Design the lowest skirting of a reception robot. It takes kicks and trolley bumps, hides the edge of the chassis and locates the base shell above. 1,000 a year, indoors, white.

Datum: centre of the chassis' top face. The chassis is 374 wide and 384 long, with crowned sides and 74 mm corners. It has eight 4.5 mm holes, at (±20, ±183) and (±173, ±70), and is 4 mm thick. The base shell's foot stands 34 mm above the datum. It is 376 x 386 outside, 3 mm thick, with the same crowned form.

Two front wheels, 80 across and 32 wide, turn at ±96, 141 ahead, with their axles 16 up. Two castor plates, 60 x 60 with 5 mm corners, are brought in from below at ±124, 119 behind, and end 46 up. The two driving wheels come in from below too; their brakes reach out to ±166, from 47 ahead to 23 behind. Stay within 10 mm outside the shell.

Kicks call for a tough plastic, and a closed ring with bosses calls for a mould: PC-ABS, 3 mm thick.

The ring is 386 x 396 at its foot and draws in to the shell's 376 x 386 over a short shoulder at the top. Shoes therefore meet the band before the shell. An inward flange stiffens the top edge, and a 3 mm high lip on it locates the shell from inside.

Flange and lip are cut away over the front wheels, leaving at least 3 mm beside each tread. Round cuts of 85 mm let the castors in from below: a plate measures 81 mm across its rounded corners, which leaves 2 mm at each. The flange reaches 22 mm in from the ring's outline at the foot, and so passes the driving wheels' brakes with 3 mm to spare.

Eight bosses take 4.2 mm tapping screws through the chassis. Each is 8 mm across at its foot and cored from above as well, down to 2 mm over the screw hole, so no thick plastic is left to sink.

The model, in CadQuery:

```python
"""Base band. Heights count from the floor: the chassis' top face, the datum, lies at z = 24 (BAND_Z). The front is toward -y."""

import math
import cadquery as cq

WALL = 3
DRAFT = 0.8
BASE_A, BASE_B, BASE_CROWN, BASE_CORNER = 193, 198, 620, 80  # half width, half depth, radius of sides and corners
BAND_Z = 24
STEP_Z = 58
STEP = 5
CASTOR_PL = 60  # plate length
CASTOR_PW = 60  # plate width
PILOT = {2.2: 1.7, 2.9: 2.3, 4.2: 3.3}
CASTOR_X = 124
CASTOR_Y = 119
OMNI_D = 80
OMNI_W = 32
OMNI_X, OMNI_Y, OMNI_ROOM = 96, -141, 3
BAND_SCREWS = [(sx * x, sy * y) for x, y in ((20, 183), (173, 70)) for sx in (-1, 1) for sy in (-1, 1)]


def tan(degrees):
    return math.tan(math.radians(degrees))


def pegs(d, spots, z0, z1, draft):
    """Round posts from z0, where they are d across, up to z1; they widen on the way by the draft."""
    height = z1 - z0
    post = cq.Solid.makeCone(d / 2, d / 2 + height * tan(draft), height, cq.Vector(0, 0, z0))
    return cq.Workplane("XY").pushPoints(spots).eachpoint(lambda loc: post.moved(loc))


def pilots(screw, spots, z0, z1):
    """Cored holes for tapping screws, which narrow from their mouths at z0."""
    return pegs(PILOT[screw], spots, z0, z1, -0.6)


def base_outline(inset, z):
    """The base in plan: four crowned sides and four round corners."""
    a, b = BASE_CROWN - BASE_A, BASE_CROWN - BASE_B  # the crowns' centres lie at (+-a, 0) and (0, +-b)
    crown, corner = BASE_CROWN - inset, BASE_CORNER - inset

    # centre of the corner's arc, which touches both crowns from within
    span = math.hypot(a, b)
    rise = math.sqrt((BASE_CROWN - BASE_CORNER) ** 2 - (span / 2) ** 2)
    cx, cy = -a / 2 + b * rise / span, -b / 2 + a * rise / span

    # the corner's arc runs from the back's crown to the side's
    t1, t2 = math.atan2(cy + b, cx), math.atan2(cy, cx + a)
    tm = (t1 + t2) / 2
    x1, y1 = crown * math.cos(t1), crown * math.sin(t1) - b
    xm, ym = cx + corner * math.cos(tm), cy + corner * math.sin(tm)
    x2, y2 = crown * math.cos(t2) - a, crown * math.sin(t2)
    return (
        cq.Workplane("XY", origin=(0, 0, z))
        .moveTo(-x1, y1)
        .threePointArc((0, BASE_B - inset), (x1, y1))
        .threePointArc((xm, ym), (x2, y2))
        .threePointArc((BASE_A - inset, 0), (x2, -y2))
        .threePointArc((xm, -ym), (x1, -y1))
        .threePointArc((0, inset - BASE_B), (-x1, -y1))
        .threePointArc((-xm, -ym), (-x2, -y2))
        .threePointArc((inset - BASE_A, 0), (-x2, y2))
        .threePointArc((-xm, ym), (-x1, y1))
        .close()
        .val()
    )


def base_body(*levels):
    """A solid through (height, inset) levels of the base's outline."""
    return cq.Workplane(obj=cq.Solid.makeLoft([base_outline(inset, z) for z, inset in levels], True))


CASTORS = [(-CASTOR_X, CASTOR_Y), (CASTOR_X, CASTOR_Y)]


def band_wells():
    """The bosses are cored from above, down to 2 over the screw holes."""
    return pegs(4.6, BAND_SCREWS, BAND_Z + 15, STEP_Z + 1, DRAFT)


under = STEP_Z - WALL
band = (
    base_body((BAND_Z, 0), (STEP_Z - 4, 1), (STEP_Z, STEP))
    .cut(base_body((BAND_Z - 1, WALL), (under - 2, WALL + 1), (under, WALL + 3)))
    .union(base_body((STEP_Z - 1, 8.8), (STEP_Z + 3, 8.9)))  # the lip that locates the shell
    .cut(base_body((STEP_Z, 10.9), (STEP_Z + 4, 10.8)))
    .cut(base_body((under - 1, 22), (STEP_Z + 1, 22)))
)

for z, room in ((under, OMNI_ROOM), (STEP_Z, OMNI_ROOM + 1)):  # flange and lip give way to the front wheels, and the flange to the castors' plates
    wheels = (
        cq.Workplane("XY", origin=(0, 0, z))
        .pushPoints([(-OMNI_X, OMNI_Y), (OMNI_X, OMNI_Y)])
        .box(OMNI_W + 2 * room, 2 * OMNI_D, STEP_Z + 4 - z, centered=(True, True, False))
    )
    band = band.cut(wheels.intersect(base_body((under, 8.3), (STEP_Z + 4, 8.3))))

plates = (
    cq.Workplane("XY", origin=(0, 0, under))
    .pushPoints(CASTORS)
    .circle(math.hypot(CASTOR_PL, CASTOR_PW) / 2)
    .extrude(STEP_Z - under)
)
band = (
    band.cut(plates)
    .union(pegs(8, BAND_SCREWS, BAND_Z, under + 1, DRAFT))
    .cut(band_wells())
    .cut(pilots(4.2, BAND_SCREWS, BAND_Z, BAND_Z + 13))
)

result = band
```
